Where a soil-carrying tube leaves each end of a rover's frame, its ball bearing needs protection from abrasive dust. This cap holds the felt that does it.

- The tube is 50 mm across and turns at 97 rpm. The cap must never touch it.
- It sits on a flat frame wall with a 60 mm opening round the tube. Four M3 threads lie on a 72 mm circle.
- Felt ring: 65 mm outside, 3 mm thick, to be squeezed by 0.5 mm against the wall.
- An arch of 40.2 mm radius, about the tube's axis, stands over it.
- No load beyond the felt's push.
- Ten a year.

The felt's push is the only load, so nylon is enough, and at ten a year printing avoids any tool.

The cap is a ring 79 mm across and 5 mm thick, which leaves 0.7 mm under the arch. From the wall's side a 65 mm recess, 2.5 mm deep, takes the 3 mm felt and gives it the squeeze. The other 2.5 mm is the floor that presses it. The 51.2 mm bore stays 0.6 mm off the tube all round: the felt rubs, the nylon does not.

On the 72 mm circle the 3.4 mm screw holes have 1.8 mm of wall both to the recess and to the rim. A 0.5 mm chamfer breaks both edges of the outer face.

CAD program (build123d, mm):

```python
"""Seal cap."""

import math
from build123d import *

CLEAR_M3 = 3.4
LEAD_IN = 0.5
FELT_T = 3
FELT_SQUEEZE = 0.5
SEAL_CAP_D, SEAL_CAP_T, SEAL_CAP_BORE, SEAL_CAP_PCD, DRUM_FELT_D = 79, 5, 51.2, 72, 65
ON = (Align.CENTER, Align.CENTER, Align.MIN)


def polar(radius, angle):
    return radius * math.cos(math.radians(angle)), radius * math.sin(math.radians(angle))


def ring_of(diameter, count, start=0):
    return [polar(diameter / 2, start + 360 * k / count) for k in range(count)]


SEAL_CAP_SCREWS = ring_of(SEAL_CAP_PCD, 4)

with BuildPart() as cap:
    Cylinder(SEAL_CAP_D / 2, SEAL_CAP_T, align=ON)
    Hole(SEAL_CAP_BORE / 2)
    chamfer(cap.edges().group_by(Axis.Z)[-1], LEAD_IN)
    Hole(DRUM_FELT_D / 2, FELT_T - FELT_SQUEEZE)
    with Locations(*SEAL_CAP_SCREWS):
        Hole(CLEAR_M3 / 2)

result = cap.part
```
